A closed pod for silicon wafers has an upright black plastic grip on its rear, the side that people see from the aisle. Two screws hold the grip, in open recesses in its front. A bright, metallic-looking face is wanted to cover them.

- Grip front: 46 mm wide and 230 mm high, with edges rounded to 3.5 mm, which leaves a flat just under 40 mm wide.
- Recesses: 9.5 mm across, on the centre line, 30 mm above and 80 mm below the grip's centre. The screw heads end 1 mm below the surface.
- The face goes on after the screws are tight, and shows no fasteners of its own.
- The grip carries the pod; the face only feels the touch of a hand.
- The pod is washed in deionised water and used in a cleanroom at 15 to 30 °C.
- Yearly need: 1,000.

This cover only has to look like metal, so it is moulded in ABS and plated with nickel. ABS is the usual plastic for plating, because its surface can be etched to give the metal a hold.

The base is 41 x 167 mm and 1.5 mm thick, barely wider than the flat. It runs from 101 mm below the grip's centre to 66 mm above it, which covers both recesses with at least 16 mm to spare at each end. The screw heads lie below the surface, so the back can be flat all over. It is glued on, and no fastener shows.

A raised panel, 40 x 145 mm at its foot, adds 1.2 mm and lies over both recesses, where the face has no support behind it. The panel's sides slope at 60° from upright; the base's are steeper, with 5° of draft. Everything narrows away from the flat back, so a two-part mould releases it.

The part in CadQuery (millimetres):

```python
"""Grip face."""

import cadquery as cq


def pad(origin, width, length, radius, depth, draft):
    """Extrudes a rounded rectangle from its centre at origin; draft narrows it."""
    outline = cq.Sketch().rect(width, length).vertices().fillet(radius)
    return cq.Workplane("XY", origin=origin).placeSketch(outline).extrude(depth, taper=draft)


face = pad((0, -17.5, 0), 41, 167, 1.5, 1.5, draft=5)
face = face.union(pad((0, -28, 1.5), 40, 145, 3, 1.2, draft=60))

result = face
```
